- Rear wall of a rover's electronics box. It holds the cooling fans and lets two antenna leads in.
- Opening: 250 mm wide, 46 mm high. Behind each corner is an M4 thread, 9 mm in from both edges.
- Two 40 mm fans with screws on a 32 mm square, both blowing the same way. Each has a wire guard outside and a filter inside.
- The air returns through this same wall, by way of a filter mat 40 by 36 mm.
- Antenna leads: rubber seals for 18 mm holes, 98 mm either side of centre at mid-height. Their flanges are 22 mm across.
- Heat in the box: about 35 W. The other walls are closed.
- Dust and drizzle. Two a year.

Fans, return air and leads have to share a strip only 46 mm high, so they stand in one row. The return goes in the middle, a fan 51 mm to each side, and the leads outside them. That leaves 11 mm between mat and fan, and 16 mm from fan to seal.

The panel is 2 mm 5052 sheet, cut flat to 249 by 45.4 mm. Each fan blows through a 36 mm hole, with four 3.4 mm holes round it for screws that hold guard, fan and filter together. The corner holes are 4.5 mm.

For the return I cut four slots, 28 by 3 mm, which the mat covers with a rim to spare for its glue. Narrow slots keep gravel off the mat, but they open only about 330 mm², against 2000 mm² at the fans. The box temperature has to be tested; there is room under the mat for wider slots.

CAD program (CadQuery, mm):

```python
"""Fan panel."""

import cadquery as cq

CLEARANCE = {3: 3.4, 4: 4.5, 5: 5.5}
PROFILE = 20
BODY_HALF = 145
FRAME_Z = 250
FRAME_H = 185
DECK_T = 5
FRAME_TOP = FRAME_Z + FRAME_H
DECK_TOP = FRAME_TOP + DECK_T
PANE_SCREW = 9
BASE_T = 4
BOX_TOP = 550
BOX_SHEET = 2
BOX_Z = DECK_TOP + BASE_T
BOX_POST = BOX_TOP - PROFILE - BOX_Z
CROSS_RAIL = 2 * (BODY_HALF - PROFILE)
FAN_BAY = BOX_POST - 2 * PROFILE
FAN = 40
FAN_HOLES = 32
FAN_X = 51
GROMMET_X = 98
GROMMET_HOLE = 18
VENTS = 4
VENT_PITCH = 7.5


def corners(x, y):
    return [(a * x, b * y) for a in (-1, 1) for b in (-1, 1)]


def pane_screws(width, height):
    return corners(width / 2 - PANE_SCREW, height / 2 - PANE_SCREW)


panel = (
    cq.Workplane("XY")
    .box(CROSS_RAIL - 1, FAN_BAY - 0.6, BOX_SHEET, centered=(True, True, False))
    .edges("|Z")
    .fillet(1)
    .faces(">Z")
    .workplane(origin=(0, 0, 0))
    .rarray(1, VENT_PITCH, 1, VENTS)
    .slot2D(28, 3)
    .cutThruAll()
    .faces(">Z")
    .workplane(origin=(0, 0, 0))
    .pushPoints([(-FAN_X, 0), (FAN_X, 0)])
    .hole(FAN - 4)
    .faces(">Z")
    .workplane(origin=(0, 0, 0))
    .pushPoints([(-GROMMET_X, 0), (GROMMET_X, 0)])
    .hole(GROMMET_HOLE)
    .faces(">Z")
    .workplane(origin=(0, 0, 0))
    .pushPoints([(s * FAN_X + x, y) for s in (-1, 1) for x, y in corners(FAN_HOLES / 2, FAN_HOLES / 2)])
    .hole(CLEARANCE[3])
    .faces(">Z")
    .workplane(origin=(0, 0, 0))
    .pushPoints(pane_screws(CROSS_RAIL, FAN_BAY))
    .hole(CLEARANCE[4])
)

result = panel
```
